Front skin and edges of a foamed refrigerator door. The door can be turned end for end to hang on the left, so top-edge fittings recur at the bottom with x reversed, except the hinge's, which keep theirs.

x is from the cabinet's middle, y from its front face (forwards negative), z from the floor.

- Space: x = ±297, y = -54 to -10, up to the cap at z = 1,524. The door stands on its lower bush: flange 20 mm across, top at z = 83.
- Bushes: 14 mm square shanks at x = 285, y = -32.
- Stop lug: M5 screws at x = 250 and 210, y = -32, into a steel plate inside.
- Lock: a 3 mm cam at y = -34.5 dips 8 mm into the top edge, between x = -22 and 8, in a plastic pocket that keeps the foam out of its way.
- Switch magnet: 10 mm, at x = -120, y = -32.
- Handle: M4 screws at x = -279, z = 621 and 1,073, with a steel strip behind; 67 N pull.
- Foam: poured through a 20 mm hole in the bottom edge, which a snap-in plug then shuts.

The door weighs 147 N. It is wiped with ethanol. 3,000 a year.

I fold front and edges from one 0.8 mm galvanised sheet, laser-cut and powder-coated. That gives a pan 594 x 1,437 x 44 mm without a seam on the front, and the foam makes it stiff. The flanges run on to close the corners, so that little foam can leak there.

The top edge is at z = 1,520, 4 mm below the cap. The bottom edge, at z = 83, rests on the bush's flange. Around the square hole about 104 mm² of sheet bear the door: 147 / 104 = 1.4 MPa.

Both ends have the same openings for hinge, stop, lock and switch, so the door can hang either way up. The bush holes are 14.5 mm square. The lock slot is 42 x 6 mm, which leaves 1.5 mm on each side of the cam and at least 4 mm at its ends. Lug screws pass through 5.5 mm holes, so the inner plate takes their load and the sheet is only clamped.

The handle's two holes are 4.5 mm; the strip behind spreads its pull. The foam's 20 mm hole is in the bottom edge, out of sight.

The model, in CadQuery:

```python
"""Door pan."""

import cadquery as cq

SIDE = 297
T = 0.8
RELIEF = 2
INNER = SIDE - T
POUR_D = 20
M4_CLEAR = 4.5
FRONT, DOOR_BACK, DOOR_FOOT, DOOR_TOP = -54, -10, 83, 1520
PIVOT_X, PIVOT_Y = 285, -32  # to hang on the left, the door is turned end for end; the spring that shuts the door works only when it hangs on the right
SHANK = 14
LUG_XS = (-35, -75)
HANDLE_Z = 847
HANDLE_PITCH = 452
HANDLE_SCREW_X = 18 - SIDE
LOCK_L = 18
LOCK_T = 3
LOCK_SLOT_X = -9
LOCK_Y = FRONT + LOCK_L + LOCK_T / 2
SWITCH_X = -120
POUR_X = -150
BOTH = (-1, 1)


def block(xs, ys, zs):
    size = [abs(b - a) for a, b in (xs, ys, zs)]
    return cq.Workplane("XY", origin=(sum(xs) / 2, sum(ys) / 2, sum(zs) / 2)).box(*size)


# front sheet with the side flanges, bent with an inside radius of one thickness
span = (DOOR_FOOT + RELIEF, DOOR_TOP - RELIEF)
sides = (
    block((-SIDE, SIDE), (FRONT, DOOR_BACK), span)
    .edges("|Z and <Y").fillet(2 * T)
    .cut(block((-INNER, INNER), (FRONT + T, DOOR_BACK), span).edges("|Z and <Y").fillet(T))
)

# front sheet with the top and bottom flanges
span = (RELIEF - SIDE, SIDE - RELIEF)
ends = (
    block(span, (FRONT, DOOR_BACK), (DOOR_FOOT, DOOR_TOP))
    .edges("|X and <Y").fillet(2 * T)
    .cut(block(span, (FRONT + T, DOOR_BACK), (DOOR_FOOT + T, DOOR_TOP - T)).edges("|X and <Y").fillet(T))
)

part = sides.union(ends)
for s in BOTH:  # the flanges run on to close the corners
    part = part.union(block((s * INNER, s * SIDE), (FRONT + RELIEF, DOOR_BACK), (DOOR_FOOT, DOOR_TOP)))
for z in (DOOR_FOOT, DOOR_TOP - T):
    part = part.union(block((0.2 - INNER, INNER - 0.2), (FRONT + RELIEF, DOOR_BACK), (z, z + T)))

# handle screws
part = part.cut(
    cq.Workplane("XZ", origin=(HANDLE_SCREW_X, FRONT + T, HANDLE_Z))
    .pushPoints([(0, s * HANDLE_PITCH / 2) for s in BOTH])
    .circle(M4_CLEAR / 2)
    .extrude(T)
)

# bushes, lugs, lock pockets and magnets; the last two are turned end for end
for z, s in ((DOOR_FOOT, -1), (DOOR_TOP - T, 1)):
    part = part.cut(
        cq.Workplane("XY", origin=(0, 0, z))
        .pushPoints([(PIVOT_X, PIVOT_Y)]).rect(SHANK + 0.5, SHANK + 0.5)
        .pushPoints([(PIVOT_X + x, PIVOT_Y) for x in LUG_XS]).circle(5.5 / 2)
        .pushPoints([(s * LOCK_SLOT_X, LOCK_Y)]).rect(42, LOCK_T + 3)
        .pushPoints([(s * SWITCH_X, PIVOT_Y)]).circle(10.2 / 2)
        .extrude(T)
    )

# pour hole in the foot
part = part.cut(cq.Workplane("XY", origin=(POUR_X, PIVOT_Y, DOOR_FOOT)).circle(POUR_D / 2).extrude(T))

result = part
```
